A welding robot's work table stands on four of these, bolted down through floor pads. The taught welds are only right if the table stays where it was.

- Below: a steel floor pad whose top is 20 mm above the floor.
- Above: the underside of an 80 mm wide steel rail, 700 mm above the floor. The outer faces should line up.
- On one side: the end of a steel channel, 100 mm high and 50 mm deep, centred 164 mm above the floor.
- Load: 100 kg of work, which may stand over one corner, and a 500 N sideways push at the rail. Take both on one leg.
- Movement at the rail under that push: less than 0.5 mm.
- Surroundings: spatter, grinding dust, knocks from trolleys.
- Number: 1,600 a year.

Stiffness decides here, since 100 kg on one leg is only about 1 MPa. I take 80 x 80 x 4 mm square hollow section in S235, sawn square to 700 - 20 = 680 mm. Its second moment of area is (80⁴ - 72⁴)/12 = 1.17 million mm⁴ with sharp corners, and 1.13 million with its rounded ones. As a cantilever under 500 N it moves 500 x 680³/(3 x 210,000 x 1.13 million) = 0.2 mm, and the stress at the foot is about 12 MPa.

The 80 mm width matches the rail, so the faces line up, and the flat side gives the channel's end a full seat for its weld. A round tube would need that end shaped to fit.

There are no holes or end caps: pad and rail close the ends when they are welded on. A saw cut is the only operation before welding, and the leg is painted with the finished table.

The model, in OpenSCAD:

```openscad
// Table leg, drawn lying along x: its foot is at x = 0, which stands on the pad, 20 mm above the floor.

$fn = 96;

PLATE_T = 20;
TABLE_H = 780;
TUBE = 80;
TUBE_WALL = 4;
TUBE_R = 6;
PAD_T = PLATE_T;
LEG_L = TABLE_H - TUBE - PAD_T;

module rounded_square(size, r) {
    offset(r = r)
        square(size - 2 * r, center = true);
}

rotate([90, 0, 90])
    linear_extrude(height = LEG_L)
        difference() {
            rounded_square(TUBE, TUBE_R);
            rounded_square(TUBE - 2 * TUBE_WALL, TUBE_R - TUBE_WALL);
        }
```
